One plain ring for two places in a boring head's feed drive; both shafts are vertical and 11.97 mm in diameter.

- **Handwheel shaft (one ring):** it rests on the top face of a bronze bush, 18 mm outside, and carries the shaft. The shaft has a hole for a 4 × 22 mm spring pin, 6 mm above the ring's lower face. Axial load up to 270 N.
- **Feed shaft (two rings):** a gap of 24.05 mm between the top of a similar bush and a gear's hub, 26 mm across, must be filled. The rings turn with the gear and pass its thrust, up to 700 N, to the bush.
- Oil mist.
- 120 a year in all.

Two rings of 12 mm fill the 24.05 mm gap and leave 0.05 mm to run. The same 12 mm puts the pin's hole, 6 mm up, exactly in the middle on the other shaft. One ring therefore serves both places, and the pair on the feed shaft simply leaves its holes empty.

It is C45, turned from bar and cross-drilled. The bore is 12 mm, an easy slide on the shaft. The outside is 22 mm, equal to the pin's length, so nothing sticks out to catch. It also covers the 18 mm bush completely.

Loads are small: 700 N on the bush's end face, about 85 mm² inside its chamfers, is some 8 N/mm². Hardening would gain nothing.

CAD program (FreeCAD, mm):

```python
"""Fine feed collar."""

import FreeCAD as App
import Part
from FreeCAD import Vector

REAR = Vector(1, 0, 0)
FEED_SHAFT_D = 12
FEED_PIN_D = 4
FEED_COLLAR_L = 12


def cross_hole(diameter, z=0, way=REAR, reach=40):
    return Part.makeCylinder(diameter / 2, 2 * reach, Vector(0, 0, z) - way * reach, way)


def make_spacer(length, bore_d, outside):
    spacer = Part.makeCylinder(outside / 2, length)
    return spacer.cut(Part.makeCylinder(bore_d / 2, length))


collar = make_spacer(FEED_COLLAR_L, FEED_SHAFT_D, 22)
collar = collar.cut(cross_hole(FEED_PIN_D, 6))

result = collar
Part.show(result)
```
